- Holds the front of a drone's battery; a second loop 29 mm behind takes the other half.
- Datum: centre of its slot, on the plate's top face; y rearward, z up.
- Pack: 35 g, up to 15.4 mm wide and 14 mm high, slid in along y by hand.
- Plate: 2 mm thick, with a slot 8.6 x 4 mm, long side across.
- A circuit board lies 3.9 mm under the plate.
- Load: ten times the pack's weight in any direction, 3.4 N over both loops.
- It gets knocked in crashes. 20,000 a year.

A pack that slides in by hand and still stays put needs a loop that gives. I mould it in TPU, which also survives knocks.

The opening is the pack's own 15.4 x 14 mm with cut corners, slightly flared at both ends. Under the roof a ramp stands 1.3 mm proud, and a full-height pack pushes it up. I estimate 3 N of squeeze at least. On two faces with a friction of 0.3 that holds 1.8 N, against this loop's share of 1.7 N. That is thin, so it has to be tested.

The sides are 2.5 mm thick in the middle and the roof 1.7 mm, both thinner toward the ends.

The foot fills the slot and reaches 1.6 mm under the plate, clear of the board. A barb on each long side stands 0.5 mm proud, with a 29 degree lead-in, so the loop snaps in without a screw.

The part in CadQuery (millimetres):

```python
"""Front loop."""

from math import radians, tan
import cadquery as cq

PLATE_T = 2
DRAFT = 0.6  # degrees, on all mouldings
LOOP_HALF, LOOP_H, LOOP_BEVEL, LOOP_CROWN = 10.2, 16.9, 2.3, 1.1
LOOP_FOOT_L, LOOP_TOP_L = 9.4, 6.6
PACK_W, PACK_H, LOOP_FLOOR = 15.4, 14, 1.2
BUTTON_NECK, BUTTON_LIP, BUTTON_T = (8.6, 4), 0.5, 1.6  # a barb on each long side
BUTTON_LAND, BUTTON_TAPER = 0.4, 6  # the barb's crest; degrees on the foot's tip
GRIP_W, GRIP_H = 7, 1.4  # a ramp under the roof, which the pack pushes up


def lean(height):
    """How far a drafted wall moves over that height."""
    return height * tan(radians(DRAFT))


def both_sides(half):
    """A closed outline from its half on +x."""
    return [*half, *((-x, y) for x, y in reversed(half))]


def cut_corners(y, half, z0, z1, low, high):
    """A wire across the loop at y, a rectangle with bevelled corners."""
    corners = both_sides([(half - low, z0), (half, z0 + low), (half, z1 - high), (half - high, z1)])
    return cq.Wire.makePolygon([cq.Vector(x, y, z) for x, z in corners], close=True)


def make_front_loop():
    """z = 0 is the plate's top face; the pack slides through along y."""
    end = LOOP_FOOT_L / 2

    sections = []
    for y in (-end, 0, end):
        crown = LOOP_CROWN * abs(y) / end
        bevel = LOOP_BEVEL - 0.4 * crown
        sections.append(cut_corners(y, LOOP_HALF - crown, lean(abs(y)), LOOP_H - 0.8 * crown, bevel, bevel))
    loop = cq.Workplane(obj=cq.Solid.makeLoft(sections, True))

    side = (
        cq.Workplane("YZ")
        .polyline(both_sides([(end, -1), (end, 3), (LOOP_TOP_L / 2, LOOP_H + 0.5)]))
        .close()
        .extrude(LOOP_HALF + 1, both=True)
    )
    loop = loop.intersect(side)

    sections = []
    for y in (-end, 0, end):
        flare = 3 * lean(abs(y))
        sections.append(cut_corners(y, PACK_W / 2 + flare, LOOP_FLOOR - flare, LOOP_FLOOR + PACK_H + flare, 1.5, 1.1))
    loop = loop.cut(cq.Workplane(obj=cq.Solid.makeLoft(sections, True)))

    roof = LOOP_FLOOR + PACK_H
    ramp = [(-LOOP_TOP_L / 2 + 0.2, roof + 0.3), (0, roof - GRIP_H - 0.2), (LOOP_TOP_L / 2 - 0.2, roof + 0.3)]
    grip = (
        cq.Workplane("YZ")
        .placeSketch(cq.Sketch().polygon([*ramp, ramp[0]]).vertices("<Y").fillet(1.5))
        .extrude(GRIP_W / 2, both=True)
    )

    # barbed foot, pressed through the plate
    neck = cq.Workplane("XY").workplane(offset=0.2).slot2D(*BUTTON_NECK).extrude(-PLATE_T - 0.2)
    foot = (
        cq.Workplane("XY")
        .workplane(offset=-PLATE_T)
        .slot2D(*BUTTON_NECK)
        .extrude(-BUTTON_T, taper=BUTTON_TAPER)
    )
    crest, tip = BUTTON_NECK[1] / 2 + BUTTON_LIP, BUTTON_NECK[1] / 2 - BUTTON_T * tan(radians(BUTTON_TAPER))
    barbs = (
        cq.Workplane("YZ")
        .polyline(both_sides([(crest, -PLATE_T), (crest, -PLATE_T - BUTTON_LAND), (tip, -PLATE_T - BUTTON_T)]))
        .close()
        .extrude((BUTTON_NECK[0] - BUTTON_NECK[1]) / 2, both=True)
    )
    return loop.union(grip).union(neck).union(foot).union(barbs)


result = make_front_loop()
```
